A touch display on a mower's tail needs a cover against sun and rain that a user opens with one finger.

The display's frame is 146 mm wide. Take the hinge axis as datum: it lies 5 mm above the frame's face, and the frame ends 89 mm below it and 10 mm beyond it at the top. Two lugs stand 126 mm apart inside, each with a 3 mm steel pin that reaches 10 mm inward. The pins go in last. On each pin sits an O-ring of 2 mm cord, to be squeezed to 1.6 mm so that the cover stays where it is left. A 6 × 3 mm magnet is sunk in the frame 84 mm below the axis, in the middle, and a second one belongs in the cover.

It should open to a little over 90° and stop there. On the way it must pass the mower's grip bar, which runs parallel to the hinge; the bar's near side is 96.2 mm from the axis. Loads are only those of a hand. 300 a year.

At 300 a year a mould for a small cover with a hinge barrel and a stop doesn't pay. Printed in PA12 powder, all of these come in one piece without a tool, and the nylon is tough enough for careless hands.

The plate is 3 mm thick and as wide as the frame. It runs 4 mm past the frame's lower edge, so a fingertip finds it. The lip's corner swings at √(93² + 5²) = 93.1 mm and passes the grip bar with 3 mm to spare. A finger hooked round the lip from above would jam there, so the cover is pushed up from under the bar, and the manual must say so. A 9 mm barrel along the hinge is 122.8 mm long, which leaves 1.6 mm at each lug and squeezes the O-rings as asked. Holes of 3.4 mm, 11 mm deep, take the pins.

A heel 40 mm wide stands 9 mm up from the axis. As the cover swings, the heel turns down onto the frame and stops it at about 103°, so it leans back past square.

At the lip the plate thickens to 5 mm. This pad is the grip, and gives depth for the magnet, which is glued in 0.15 mm below the surface so that the two magnets don't strike each other.

CAD program (FreeCAD, mm):

```python
"""Flap. About its hinge; the heel stops it when open, and a magnet lies in the grip at its lip."""

import FreeCAD as App
import Part
from FreeCAD import Vector

GLUE = 0.2  # on the printed hole that the magnet is glued into
MAGNET_D, MAGNET_H = 6, 3
BEZEL_W = 146
BEZEL_LOW = -49
BEZEL_T = 12
HINGE_Y, HINGE_Z, HINGE_LUG, HINGE_PIN, FLAP_T, HEEL = 40, 17, 10, (3, 20), 3, (9, 3)
HINGE_GAP, CATCH_Y, CATCH_SUNK = 1.6, -44, 0.15  # an O-ring is squeezed at each end of the flap's barrel; two magnets hold its lip


drop, barrel, catch = BEZEL_T - HINGE_Z, BEZEL_W / 2 - HINGE_LUG - HINGE_GAP, CATCH_Y - HINGE_Y

# plate, with its corners rounded
low = BEZEL_LOW - HINGE_Y - 4
plate = Part.makeBox(BEZEL_W, -7 - low, FLAP_T, Vector(-BEZEL_W / 2, low, drop))
for y, radius in ((low, 6), (-7, 2)):
    corners = [e for e in plate.Edges if e.BoundBox.ZLength > FLAP_T - 0.01 and e.BoundBox.YLength < 0.01
               and e.BoundBox.XLength < 0.01 and abs(e.CenterOfMass.y - y) < 0.01]
    plate = plate.makeFillet(radius, corners)

# hinge barrel, turned so that its seam lies inside the web
tube = Part.makeCylinder(9 / 2, 2 * barrel, Vector(-barrel, 0, 0), Vector(1, 0, 0))
tube.rotate(Vector(0, 0, 0), Vector(1, 0, 0), 90)

# web between the plate and the barrel
points = [(-9, drop + 0.6), (-2, drop + 1.4), (-2, 3), (-9, drop + FLAP_T)]
profile = Part.makePolygon([Vector(-barrel, y, z) for y, z in [*points, points[0]]])
web = Part.Face(profile).extrude(Vector(2 * barrel, 0, 0))

heel = Part.makeBox(40, 2 * HEEL[1], HEEL[0], Vector(-20, -HEEL[1], 0))

# grip, a slot 36 x 11 overall
r = 11 / 2
c = 36 / 2 - r
a, b = Vector(-c, catch - r, drop), Vector(c, catch - r, drop)
d, e = Vector(c, catch + r, drop), Vector(-c, catch + r, drop)
slot = Part.Wire([
    Part.LineSegment(a, b).toShape(),
    Part.Arc(b, Vector(c + r, catch, drop), d).toShape(),
    Part.LineSegment(d, e).toShape(),
    Part.Arc(e, Vector(-c - r, catch, drop), a).toShape(),
])
grip = Part.Face(slot).extrude(Vector(0, 0, FLAP_T + 2))

flap = plate.multiFuse([tube, web, heel, grip]).removeSplitter()

# magnet hole and hinge pin holes
flap = flap.cut(Part.makeCylinder((MAGNET_D + GLUE) / 2, MAGNET_H + CATCH_SUNK, Vector(0, catch, drop)))
for side in (-1, 1):
    flap = flap.cut(Part.makeCylinder((HINGE_PIN[0] + 0.4) / 2, 11, Vector(side * barrel, 0, 0), Vector(-side, 0, 0)))

result = flap
Part.show(result)
```
